Along a cabinet's corner post, 90 × 30 in section, runs a liner that gives screwed parts a face to land on; one shape must serve two diagonally opposite corners, turned half round, so 400 are needed a year. From the cabinet's corner, with x along its depth and heights from the ground, M6 screws for side rails, shelf and side panel come at x = 106, at 230, 434, 467, 560, 655, 688, 829, 862, 945, 965, 1110, 1318, 1364 and 1870; a control box with its own nuts is screwed through at 1222, 1600 and 1915; and the rear panel lands 25 in from the end face, with M6 screws at y = 47 and heights 230, 560, 1110 and 1870. The plinth's top is at 135 and the roof sheet's underside at 1990, and the rails bring about 400 N down on one corner.

Two faces at right angles are wanted, so the liner is one L folded from 3 mm S235, 1855 long, from plinth to roof. Laser cutting places all the holes in one setting, and the fold needs no special tool.

The wide leg lies on the post's inner face and runs on to x = 122, 32 past the post. Its screws at x = 106 are therefore 16 clear of the post, and nuts can be set on either side. The short leg stands 25 in from the end face and reaches y = 56, enough for the panel's screws at 47.

Holes for M6 clinch nuts are 8.7. The three for the control box are plain 6.6 clearance, since the box brings its nuts. Both corners get the full pattern, and only the holes in use get nuts, which saves a second part. Powder follows welding.

The model, in CadQuery:

```python
"""Left liner. The rebate of a post: a lip for rails and side panel, a jamb for door and rear panel."""

import cadquery as cq

PLINTH_Z = 70
PLINTH_H = 65
FRAME_T = 3
BASE_Z = PLINTH_Z + PLINTH_H
POST_W = 30
JAMB_X, JAMB_Y, LIP_X, LIP_SCREW_X, JAMB_SCREW_Y = 25, 56, 122, 106, 47
ROOF_Z = 1990
PANEL_SCREW_Z = (230, 560, 1110, 1870)
CLEAR6 = 6.6
CLINCH6 = 8.7
UPPER_RAIL, MIDDLE_RAIL, LOWER_RAIL = (1232, 1380, (1318, 1364)), (638, 707, (655, 688)), (417, 487, (434, 467))
FAR_RAIL_RISE = 395
FAR_RAIL_Z = [z + FAR_RAIL_RISE for z in LOWER_RAIL[2]]
SHELF_SCREW_Z = (945, 965)
BOX_SCREW_Z = (1222, 1600, 1915)


def holes(plane, origin, points, d, reach=8):
    return cq.Workplane(plane, origin=origin).pushPoints(points).circle(d / 2).extrude(reach, both=True)


nutted = {*UPPER_RAIL[2], *MIDDLE_RAIL[2], *LOWER_RAIL[2], *FAR_RAIL_Z, *SHELF_SCREW_Z, *PANEL_SCREW_Z}
mid_z = (BASE_Z + ROOF_Z) / 2
lip = (0, POST_W, 0)
jamb = (JAMB_X, 0, 0)

result = (
    cq.Workplane("XY", origin=(0, 0, BASE_Z))
    .polyline([
        (JAMB_X, JAMB_Y),
        (JAMB_X, POST_W),
        (LIP_X, POST_W),
        (LIP_X, POST_W + FRAME_T),
        (JAMB_X + FRAME_T, POST_W + FRAME_T),
        (JAMB_X + FRAME_T, JAMB_Y),
    ])
    .close()
    .extrude(ROOF_Z - BASE_Z)
    # the bend, outside and inside
    .edges(cq.selectors.NearestToPointSelector((JAMB_X, POST_W, mid_z)))
    .fillet(2 * FRAME_T)
    .edges(cq.selectors.NearestToPointSelector((JAMB_X + FRAME_T, POST_W + FRAME_T, mid_z)))
    .fillet(FRAME_T)
    .cut(holes("XZ", lip, [(LIP_SCREW_X, z) for z in nutted], CLINCH6))
    .cut(holes("XZ", lip, [(LIP_SCREW_X, z) for z in BOX_SCREW_Z], CLEAR6))
    .cut(holes("YZ", jamb, [(JAMB_SCREW_Y, z) for z in PANEL_SCREW_Z], CLINCH6))
)
```
